- Closes the battery opening in a robot's connector plate and carries the battery board on its inner side, so that board and cell come out with it.
- Datum: centre of the opening, which is 74 x 46 mm with 2 mm corners.
- The plate has four M3 threads round the opening, on 83 x 44 mm.
- The board is 72 x 44 mm with holes on 64 x 36 mm. It stands on four bought M3 spacers, 10 mm long, each with a 5 mm male thread.
- Sockets and screw heads nearby leave a field of 94 x 58 mm round the datum.
- Load: the board and one AA cell, plus knocks from outside.
- Workshop with fine wood dust. The lid is bedded on the plate in liquid gasket.
- 200 a year.

The lid does two jobs: it covers the opening and it holds the board. A flat laser-cut plate of S235JR steel does both without brackets. DC01 sheet as a rule ends at 3 mm.

It is 5 mm thick because the spacers' male threads are 5 mm long. They screw straight into four tapped holes on 64 x 36 mm, and no nuts are needed.

The outline is 91 x 54 mm with 4 mm corners. It overlaps the opening by 8.5 mm at the ends, where the fixing screws go, and by 4 mm along the sides. The four clearance holes are 3.4 mm, with their centres at least 4 mm from the edge.

The plate is tumbled to take off the sharp edges, then powder-coated with its four M3 threads plugged, since powder in them would keep the spacers out.

The model, in CadQuery:

```python
"""Battery lid."""

import cadquery as cq

CLEARANCE = {3: 3.4, 4: 4.5, 5: 5.5, 6: 6.6, 8: 9, 10: 11, 12: 13.5}
PLATE_T = 5
BATTERY_BOARD = (72, 44)

BATTERY_LID, BATTERY_LID_BOLTS = (91, 54), (83, 44)  # the cell is changed through its own lid

result = (
    cq.Workplane("XY")
    .rect(*BATTERY_LID)
    .extrude(PLATE_T)
    .edges("|Z")
    .fillet(4)
    # screws
    .faces(">Z")
    .workplane(origin=(0, 0, PLATE_T))
    .rarray(*BATTERY_LID_BOLTS, 2, 2)
    .hole(CLEARANCE[3])
    # board posts
    .faces(">Z")
    .workplane(origin=(0, 0, PLATE_T))
    .rarray(BATTERY_BOARD[0] - 8, BATTERY_BOARD[1] - 8, 2, 2)
    .hole(3)
)
```
